A towing robot carries its battery high between two upright frame walls. This part is the shelf under it; 300 are needed a year.

Datum: the centre of the battery's underside.
- Battery: 170 mm across, 224 mm along, 125 mm high, 8.5 kg, with square bottom edges. It is lifted straight up to be changed.
- Walls: welded mild steel, inner faces 92 mm to each side. They carry the shelf, and it ties them together. Four press nuts on each wall stand 2 mm inward beside the battery, 53 mm along to each side of the centre, 12 and 72 mm up.
- A steel cross web, 45 to 48 mm along from the centre, is cut to meet the shelf from below and supports it.
- Foam pads above press the battery down with about 200 N.
- A knock on the robot throws the battery lengthwise with up to 250 N.
- A fan blows air down past the battery.

The shelf has to carry about 285 N, stop the battery sliding lengthwise, and join a welded steel frame. I make it from 3 mm S235, laser cut and bent into a shallow channel, so it welds to walls and web and is coated with them.

It is 184 mm wide, to fill the gap between the walls. The two end lips stand 230 mm apart inside. That leaves 3 mm at each end of the battery, equal to the inside bend radius, so its square edges rest on the flat and not on the bends.

The lips rise 22 mm. If the 250 N acts at a lip's top, the bending stress is 250 × 22 / (184 × 3² / 6) = 20 MPa, far below the steel's 235. The press nuts on the walls stop the battery after 5 mm sideways, so there are no side lips. The floor has two 80 mm holes.

CAD program (CadQuery, mm):

```python
"""Battery tray."""

import cadquery as cq

SHEET, BEND_R = 3, 3
WALL_X = 92  # inner face
BATTERY = (170, 224, 125)
HEIGHT = 22

y = BATTERY[1] / 2 + BEND_R  # inner face of the upturned sides

inside = (
    cq.Workplane("XY")
    .box(2 * WALL_X, 2 * y, HEIGHT, centered=(True, True, False))
    .edges("|X and <Z")
    .fillet(BEND_R)
)

tray = (
    cq.Workplane("XY", origin=(0, 0, -SHEET))
    .box(2 * WALL_X, 2 * (y + SHEET), HEIGHT + SHEET, centered=(True, True, False))
    .edges("|X and <Z")
    .fillet(BEND_R + SHEET)
    .cut(inside)
    .faces("<Z")
    .workplane(origin=(0, 0, -SHEET))
    .rarray(1, 110, 1, 2)
    .hole(2 * 40)
)

result = tray
```
